Please design the first double gear after the motor in a small battery drive. It spins at up to 4,300 rpm for a second or two at a time, in a living room, so noise matters.

It runs on a fixed steel pin of 1 mm. Measure from the pin's axis and from the driven wheel's face on the slower gear's side, z 0; mm.

- Motor pinion: brass, 10 teeth, module 0.3, 20 degrees, shift +0.4, at 6.75 centres, z -0.55 to 1.85. Reduction 3.5.
- Next wheel: steel, 35 teeth, module 0.3, shift -0.4, backlash included, at 6.75 centres, z -1.60 to -0.35.
- Neighbours to clear axially: z -1.95 and z 1.32.

The motor delivers 0.83 mN m at stall. The lid that holds one end of the pin can sit slightly off the motor's centre. Yearly need: 500,000, greased at assembly.

The forces are small. At stall the pinion passes on 0.83 x 3.5 x 0.9/1.5 = 1.7 N, roughly 14 MPa in bending, where acetal yields near 65 MPa. Acetal also runs quietly against brass and steel, and moulds to shape without further work.

The wheel has 35 teeth, 1.25 mm wide, with 0.06 mm of backlash taken off them. The pinion has 10 teeth in the same moulding, shifted by +0.4 so that they aren't undercut. It is 1.88 mm long and stops 0.07 mm short of the neighbouring gear.

The bore is 1.1 mm. That 0.1 mm of play takes up the lid's offset from the motor, which these lightly loaded teeth can bear. A countersink leads the gear onto its pin, and the gate's stub stays below the back face in a 0.45 mm dimple.

The model, in CadQuery:

```python
"""Fast cluster gear."""

import math
import cadquery as cq

MARGIN = 0.2
FINE = 0.3
PRESSURE_ANGLE = 20
SHIFT = 0.4
PINION_TEETH = 10
WHEEL_TEETH = 35
BACKLASH = 0.06  # comes off the wheels, so that the pinions keep a land on their tips
REAR_DOWEL = dict(d=1, length=10, floor=7.7)
PIN_PLAY = 0.1
WHEEL_W = 1.25
LAYER_GAP = 0.35
GEAR_PLAY = 0.07
OVERHANG = LAYER_GAP - GEAR_PLAY  # of a pinion past the wheel that it drives
PINION_L = WHEEL_W + LAYER_GAP + OVERHANG
GATE_AT, GATE_DIMPLE_D, GATE_DIMPLE = 3.1, 1.8, 0.45  # the gate's stub stays below the back of each cluster gear


def teeth(module, count, shift, thin=0.0):
    """An involute outline with a tooth on +x; thin is the backlash."""
    pressure = math.radians(PRESSURE_ANGLE)
    pitch = module * count / 2
    base, tip, root = pitch * math.cos(pressure), pitch + module * (1 + shift), pitch - module * (1.25 - shift)
    involute = lambda angle: math.tan(angle) - angle
    at_base = (module * (math.pi / 2 + 2 * shift * math.tan(pressure)) - thin) / (2 * pitch) + involute(pressure)
    half = lambda r: at_base - involute(math.acos(min(base / r, 1)))
    polar = lambda r, angle: (r * math.cos(angle), r * math.sin(angle))
    foot = max(base, root + 0.25 * module)
    radii = [foot + (tip - foot) * (k / 4) ** 1.5 for k in range(5)]
    step = 2 * math.pi / count
    outline = cq.Workplane("XY").moveTo(*polar(foot, -half(foot)))
    for middle in (k * step for k in range(count)):
        rising = [polar(r, middle - half(r)) for r in radii]
        falling = [polar(r, middle + half(r)) for r in reversed(radii)]
        outline = (
            outline.spline(rising[1:], includeCurrent=True)
            .threePointArc(polar(tip, middle), falling[0])
            .spline(falling[1:], includeCurrent=True)
            .threePointArc(polar(root, middle + step / 2), polar(foot, middle + step - half(foot)))
        )
    return outline.close()


bore_d = REAR_DOWEL["d"] + PIN_PLAY
wheel = teeth(FINE, WHEEL_TEETH, -SHIFT, BACKLASH).extrude(WHEEL_W)
pinion = teeth(FINE, PINION_TEETH, SHIFT).extrude(-PINION_L)

result = (
    wheel.union(pinion)
    .faces("<Z")
    .workplane(origin=(0, 0, 0))
    .cskHole(bore_d, bore_d + 2 * MARGIN, 60)
    .faces(">Z")
    .workplane(origin=(GATE_AT, 0, 0))
    .hole(GATE_DIMPLE_D, GATE_DIMPLE)
)
```
